The mower's deck is 3 mm sheet and must carry a cutter spindle in its middle. It needs a stiffener below, fixed for good; 300 a year.

Datum: spindle axis at the deck's top face. The deck is flat to 322 mm on either side, then slopes down 75 mm over the next 90 mm. Behind the spindle, a clutch opening starts at 80 mm. Away from the spindle, rotating parts reach up to 75 mm below the datum.

The spindle's housing has a 62 mm pilot and comes up from below, with four M8 bolts on a 90 mm circle. They screw into a seat plate, 130 × 118 × 8 mm, that lies inside your part. Two M10 socket screws are tightened from below at 294 mm either side, 40 mm forward.

Deck and engine, 100 kg, hang from points 702 mm apart. Belts pull the spindle backwards with 1.2 kN, 32 mm above the deck. Wet grass gets everywhere.

Alone, a 144 mm strip of the deck sheet would see 172 N m from the hung weight, or about 800 MPa. It needs depth, and it also has to resist twisting, because the belts pull above the deck.

A channel welded under the sheet closes a box and gives both. Folded from 3 mm S235, it is 144 mm wide, so its rear wall stays 8 mm short of the clutch opening, and 45 mm deep. With the sheet, the box is 48 mm deep and stays 27 mm clear of the rotor. The same 172 N m then gives about 9 MPa before the holes are counted. In the middle, the seat plate makes up for those in the floor, but the sheet above has a 64 mm hole for the housing too and sees about 14 MPa, which is still little for S235.

The walls run out to the deck's sloping shoulders and are cut to their angle, so the box ends on stiff corners. The floor is 735 mm long.

Holes in it are a 64 mm one for the housing, four of 11 mm for its bolts, and two of 22 mm that admit the hexagon key and drain the box.

The model, in CadQuery:

```python
"""Deck beam."""

from math import atan2, tan

import cadquery as cq

CLEAR = {3: 3.4, 4: 4.5, 5: 5.5, 6: 6.6, 8: 9, 10: 11, 12: 13, 16: 17}  # ISO 273 clearance holes
GUIDE_AT = (294, 15)
GUIDE_HOLE = 22
DECK_Y = 55
DECK_T = 3
DECK_HALF, DECK_FLAT, DECK_SHOULDER = 412, 322, 75
BEAM_HALF = 72
BEAM_DEEP = 48
HOUSING_PILOT = 62
HOUSING_BOLT_R = 45

GUIDES = [(s * GUIDE_AT[0], GUIDE_AT[1] - DECK_Y) for s in (-1, 1)]

# The webs end on the deck's shoulders, the floor is cut square.
run = DECK_HALF - DECK_FLAT
knee_x = DECK_FLAT - DECK_T * tan(atan2(DECK_SHOULDER, run) / 2)
end_z = 2 * DECK_T - BEAM_DEEP
end_x = knee_x + (-DECK_T - end_z) * run / DECK_SHOULDER
half = [(end_x, -BEAM_DEEP), (end_x, end_z), (knee_x, -DECK_T)]

# The inside of the folded channel
inside = (
    cq.Workplane("XY", origin=(0, 0, DECK_T - BEAM_DEEP))
    .box(2 * DECK_HALF, 2 * (BEAM_HALF - DECK_T), BEAM_DEEP, centered=(True, True, False))
    .edges("|X and <Z")
    .fillet(DECK_T)
)

holes = (
    cq.Workplane("XY")
    .circle(HOUSING_PILOT / 2 + 1)
    .polarArray(HOUSING_BOLT_R, 45, 360, 4)
    .circle(CLEAR[10] / 2)
    .pushPoints(GUIDES)  # for the key, and to drain the box
    .circle(GUIDE_HOLE / 2)
    .extrude(-BEAM_DEEP)
)

beam = (
    cq.Workplane("XZ")
    .polyline(half + [(-x, z) for x, z in half[::-1]])
    .close()
    .extrude(BEAM_HALF, both=True)
    .edges("|Y and >Z")
    .fillet(6)
    .edges("|X and <Z")
    .fillet(2 * DECK_T)
    .cut(inside)
    .cut(holes)
)

result = beam
```
